- What it does: closes the rear of a row of four kitchen base cupboards and keeps their sides square.
- The row is 2,400 mm long. The back stands on the cupboard floor and ends 482 mm higher, under a wall panel.
- Five upright sides, each 18 mm thick, meet its front. From the left end, their left faces are at 0, 595.5, 1,191, 1,786.5 and 2,382 mm.
- The sides' rear edges lie 18 mm in front of two steel posts. The posts are 80 mm wide, centred 220 and 2,120 mm from the left.
- Every cupboard needs a service entry near the top. Pipes serve the left one; the right one needs only leads up to 8 mm.
- Damp air, occasional leaks.
- Yearly need: 30.

One board across all four cupboards squares the whole row at once, where four separate backs would each need aligning. It is 18 mm moisture-resistant MDF, 2,400 x 482 mm, cut on the router. Against damp and leaks it is painted all over, the rims of the holes included. Only the grooves and the lower edge stay bare, for water-resistant glue.

Five grooves, 6 mm deep, locate the sides. They are 18.2 mm wide, so an 18 mm side slides in with 0.2 mm for glue. The end grooves run out at the board's ends as open rebates. With 12 mm of board left behind each groove, the back stays 6 mm clear of the posts.

Each cupboard gets an 80 mm hole, spaced evenly at 600 mm and centred 100 mm below the top edge. That leaves 60 mm of board above it.

The even spacing has a price. The fourth hole, centred at 2,100 mm, lies mostly in front of the right-hand post, and only a strip 20 mm wide stays open. That passes the leads and would pass a 15 mm water pipe, but no 40 mm waste pipe could be added there later.

The model, in CadQuery:

```python
"""Base back. Pipes, the mains and the controllers' leads come in through its four holes.

Drawn lying on its rear face, with the grooved front up: x runs from the left end, y is the height above the cupboard floor.
"""

import cadquery as cq

RUN_X0 = -520
RUN_L = 2400
UNITS = 4
PANEL = 18
REBATE = 6
UNIT_L = RUN_L / UNITS
PLINTH_H = 100
GROOVE_PLAY = 0.2
SERVICE_HOLE = 80
SERVICE_Z = 500
DOOR_PITCH = (RUN_L - PANEL) / UNITS
SIDE_X = [RUN_X0 + k * DOOR_PITCH for k in range(UNITS + 1)]
BACK_Z0 = 600


def housed_panel(width):
    """Runs past all the base units, with a groove for each side."""
    return (
        cq.Workplane("XY")
        .box(RUN_L, width, PANEL, centered=False)
        .faces(">Z")
        .workplane(origin=(0, 0, PANEL))
        .pushPoints([(x - RUN_X0 + PANEL / 2, width / 2) for x in SIDE_X])
        .rect(PANEL + GROOVE_PLAY, width)
        .cutBlind(-REBATE)
    )


result = (
    housed_panel(BACK_Z0 - PLINTH_H - PANEL)
    .pushPoints([((k + 0.5) * UNIT_L, SERVICE_Z - PLINTH_H - PANEL) for k in range(UNITS)])
    .hole(SERVICE_HOLE)
)
```
